A cart's rear bogie is a long girder with two upright webs. Near each end it slides up and down between guide pads, which push on the outside of one web when the tyres scrub. This part stands between the webs at that spot and passes the push into the girder's base.

- Web inner faces: 115 mm either side of the girder's middle line.
- Base plate's top: 585 above the floor. The webs end at 750, and nothing may stand above 755, since the frame comes down over it.
- Push: up to 150 kN from either side, centred at height 650.
- A ram barrel's relief begins 75 mm from this part's centre plane, toward the girder's middle.
- Quantity: 48 a year.

Only one pad pushes at a time, so the part doesn't just prop one web against the other. It has to bring the force down to the base.

A plain rectangle, 230 mm wide and 165 high, does that. It is welded to both webs and to the base, and ends level with the webs. In 30 mm S355 the shear along the base is 150,000 / (230 × 30) = 22 MPa. The force acts 65 mm above the base, and the 9.8 kN m that follows adds 37 MPa in bending. A flange or an opening would save little and cost welding, so there is none.

The plate is plasma cut and needs no machining. At 30 mm it stays 60 mm clear of the barrel's relief.

CAD program (OpenSCAD, mm):

```openscad
// Bogie stiffener, drawn flat: x runs across the girder from its middle line, y is the height above the floor, and z is the thickness, from one face.

$fn = 96;

PLATE_T = 30;
YOKE_Z = 525;
YOKE_T = 60;
YOKE_TOP = YOKE_Z + YOKE_T;
BOGIE_Y = 115;
GUIDE_TOP = 750;

module window(x0, x1, y0, y1) {
    translate([x0, y0])
        square([x1 - x0, y1 - y0]);
}

module bogie_stiffener() {
    linear_extrude(height = PLATE_T)
        window(-BOGIE_Y, BOGIE_Y, YOKE_TOP, GUIDE_TOP);
}

bogie_stiffener();
```
